This part holds a robot's tool bearing in its housing and carries the front seal.

- Datum: housing front face, distances forward; all round one axis.
- Housing: Ø80 bore, face about Ø103, six M3 threads on Ø89.
- Bearing outer ring: Ø80, its front at −2. A shim Ø63 × 80, nominally 0.3 thick, lies on it and takes up the tolerances.
- Seal: 58 × 72 × 5, on a turning neck Ø58.
- Tool flange: Ø94, turning, rear face at 9.
- Load: 6 kg held 175 mm ahead of the bearing, 10 N m.
- The tool's zero position must be readable against the flange, whose own mark then stands at the top, midway between two of the six threads.
- Weld spatter and dust; 300 a year.

Everything here shares one axis, so the ring is turned from 6061 tube, with spigot and seal seat kept concentric. The spigot is a close fit in the Ø80 bore and reaches in to −1.7, where it presses on the shim and clamps the outer ring.

Six M3 at 1.5 kN give 9 kN of clamping. The load's 10 N m comes to about 10 / 0.040 = 250 N at the ring's edge, so the joint stays closed.

The turning flange sits 9 mm ahead. The ring is 8 mm thick, which leaves a 1 mm gap that keeps most spatter out. Screw heads must not reach into it, so they sit in counterbores 3.5 mm deep. The seal is pressed in from the front, flush with the face. Outside diameter is 100 mm, just inside the housing's edge, and a small drilled mark in the rim shows zero.

CAD program (CadQuery, mm):

```python
"""Bearing retainer. z runs forward from the housing's front face, y up."""

import cadquery as cq

PLAY = 0.04  # of a pilot in its bore
LEAD_IN = 0.5
CLEAR = {3: 3.4, 4: 4.5, 5: 5.5, 6: 6.6, 8: 9, 10: 11, 12: 13.5, 16: 17.5}

J6_BEARING = (50, 80, 13)
SHIM = 0.3
FLANGE_TRACK = 58
RETAINER, RETAINER_THICK, J6_FRONT_SEAL = 100, 8, (FLANGE_TRACK, 72, 5)


def retainer_profile():
    spigot, (_, seat, wide) = J6_BEARING[1] - PLAY, J6_FRONT_SEAL
    return [(spigot - 1, SHIM - 2), (spigot, SHIM - 1.5), (spigot, 0), (RETAINER, 0), (RETAINER, RETAINER_THICK - 1), (RETAINER - 2, RETAINER_THICK),
            (seat + 1, RETAINER_THICK), (seat, RETAINER_THICK - LEAD_IN),
            (seat, RETAINER_THICK - wide), (69.5, RETAINER_THICK - wide), (69.5, SHIM - 2)]


zero_mark = cq.Workplane("XZ", origin=(0, RETAINER / 2 + 1, RETAINER_THICK / 2)).circle(1).extrude(1 + 1.5)

retainer = (
    cq.Workplane("XZ")
    .polyline([(d / 2, z) for d, z in retainer_profile()])
    .close()
    .revolve(360, (0, 0), (0, 1))
    # screws and their heads
    .faces(">Z")
    .workplane(origin=(0, 0, RETAINER_THICK))
    .polarArray(89 / 2, 0, 360, 6)
    .cboreHole(CLEAR[3], 6, 3.5)
    .cut(zero_mark)
)

result = retainer
```
